We need the conducting cage for the rotor of a two-pole, 186 W induction motor that starts with about 1.3 N m and runs at 3,450 rpm.

It fills a laminated core 50 mm long, ground to 69.3 mm diameter after the cage is in. The core has 18 closed slots. Each has round ends, 6 mm wide at 30.5 mm radius and 3.8 mm wide at 24.5 mm, and the slots twist by 15° over the length. The stator has 24 slots.

Beyond the core's ends, the stator's end turns begin at 37.5 mm radius and reach 20 to 24 mm along the axis. They need moving air, since the motor is closed. The shaft has a 24 mm collar under the core and is thinner above it. A governor turns at least 30 mm above the core, and the lower bearing's housing is 58 mm below it. Volume is 3,000 a year.

Closed, twisted slots can't take loose bars, so the aluminium is die-cast through the core, making bars and both end rings in one shot. The 15° twist equals one stator slot, which evens out the pull between teeth.

A380 conducts less well than pure aluminium, so the sections are generous. Each bar has about 50 mm². With two poles and 18 bars, a ring carries 1 / (2 sin 10°) = 2.9 times a bar's current. A ring 8 mm thick, from 28 to 68.5 mm diameter, has about 159 mm², or 3.2 bars.

The ring's outside stays 0.4 mm inside the core's finished surface, clear of the grinding. Its bore leaves 2 mm round the shaft's collar.

Six blades on each ring, 10 mm long and 10 mm high, stir air over the end turns. They stop 18 mm from the core, at least 12 mm short of the governor. Blades and rings are drafted to leave the die.

CAD program (build123d, mm):

```python
"""Rotor cage."""

import math
from build123d import *

DRAFT = 2
CORE_L = 50
BARS, BAR_ENDS, SKEW = 18, [(30.5, 6), (24.5, 3.8)], 15  # radius and width of a bar's round ends; bars and rings are sized for die-casting alloy
RING_D, RING_BORE, RING_H, BLADES, BLADE_CIRCLE = 68.5, 28, 8, 6, 54


def polar(radius, angle):
    return radius * math.cos(math.radians(angle)), radius * math.sin(math.radians(angle))


def turned(*corners):
    """A solid of revolution about z from corners (radius, z) or (radius, z, fillet)."""
    with BuildPart() as part:
        with BuildSketch(Plane.XZ) as section:
            Polygon(*[corner[:2] for corner in corners], align=None)
            for r, z, *radius in corners:
                if radius:
                    fillet(section.vertices().sort_by_distance((r, z, 0))[0], radius[0])
        revolve(axis=Axis.Z)
    return part.part


def pear(*ends):
    """Two round ends (x, diameter), the outer first, joined by their tangents."""
    (far, wide), (near, narrow) = ends
    angle = 90 + math.degrees(math.asin((wide - narrow) / 2 / (far - near)))
    a, b = [Vector(x, 0) + polar(d / 2, angle) for x, d in ends]
    with BuildSketch() as shape:
        with BuildLine():
            ThreePointArc(a, (far + wide / 2, 0), (a.X, -a.Y))
            Line((a.X, -a.Y), (b.X, -b.Y))
            ThreePointArc((b.X, -b.Y), (near - narrow / 2, 0), b)
            Line(b, a)
        make_face()
    return shape.sketch


def rotor_bars():
    """The cage's bars, skewed by one stator slot."""
    bar = Solid.extrude_linear_with_rotation(pear(*BAR_ENDS).face(), (0, 0, 0), (0, 0, CORE_L), SKEW)
    return [Rot(0, 0, k * 360 / BARS) * bar for k in range(BARS)]


with BuildPart() as part:
    add(turned((RING_BORE / 2, 0), (RING_BORE / 2 + 0.5, -RING_H, 1), (RING_D / 2 - 0.15, -RING_H, 1), (RING_D / 2, 0)))
    with BuildSketch(Plane.XY.offset(-RING_H)), PolarLocations(BLADE_CIRCLE / 2, BLADES):  # blades stir the air over the end turns
        SlotOverall(10, 3)
    extrude(amount=-10, taper=DRAFT)
    mirror(about=Plane.XY.offset(CORE_L / 2))
    add(rotor_bars())

result = part.part
```
